A gas-driven photoresist pump needs a guide for the 7.8 mm steel stem of its diaphragm, which slides 5 mm and back about a million times a year in dry nitrogen, where grease is not wanted. The guide sits in an aluminium bore of 11 mm that starts 4 mm behind the pump's joint face and ends on a step at 11.5 mm, with its last 1.5 mm opened to 11.2 mm. Its front also stops the diaphragm's 18 mm plastic hub 2.5 mm behind the joint face, against up to 88 N when vacuum of 0.07 MPa acts on the mean diaphragm area of 1,254 mm²; 1,000 a year are required.

Steel must slide here for a year without grease, and PEEK runs dry against it. The bush is turned from rod, with bore and outside cut in one set-up so that they share an axis.

It is 9 mm long, from the step at 11.5 mm to the stop at 2.5 mm, so it stands 1.5 mm proud of its seat. With about 0.1 mm of play over the 8.4 mm between its chamfers, the stem can tilt by only 0.1 / 8.4, or 0.7°.

The outside is 11.09 mm, a press fit of 0.09 mm. Pressing it in closes the 8 mm bore by about 0.1 mm, so the bore starts with 0.2 mm of play. A bead 0.1 mm high at the inner end springs into the widened part of the seat and holds the bush if the press fit relaxes.

Inside the chamfers, the front ring measures 8.6 to 10.5 mm across, or 28 mm². The hub's 88 N presses on it with about 3 MPa.

CAD program (CadQuery, mm):

```python
"""Stem bush. z runs inward from its front, which lies 2.5 mm behind the pump's joint face."""

import cadquery as cq

EDGE = 0.3
STEM_D = 8
BUSH_D, BUSH_L, BUSH_TIGHT = 11, 9, 0.09
BEAD_H, BEAD_L, BEAD_RAMP = 0.1, 1.5, 0.5


def bead(d, end):
    """At the inner end of the bush, where it springs into an undercut of its seat."""
    return [(d / 2, end - BEAD_L - BEAD_RAMP), (d / 2 + BEAD_H, end - BEAD_L), (d / 2 + BEAD_H, end)]


outside = BUSH_D + BUSH_TIGHT
bush = (
    cq.Workplane("XZ")
    .polyline([(STEM_D / 2, 0), (outside / 2, 0), *bead(outside, BUSH_L), (STEM_D / 2, BUSH_L)])
    .close()
    .revolve(360, (0, 0, 0), (0, 1, 0))
    .faces("<Z or >Z")
    .edges("%CIRCLE")
    .chamfer(EDGE)
)

result = bush
```
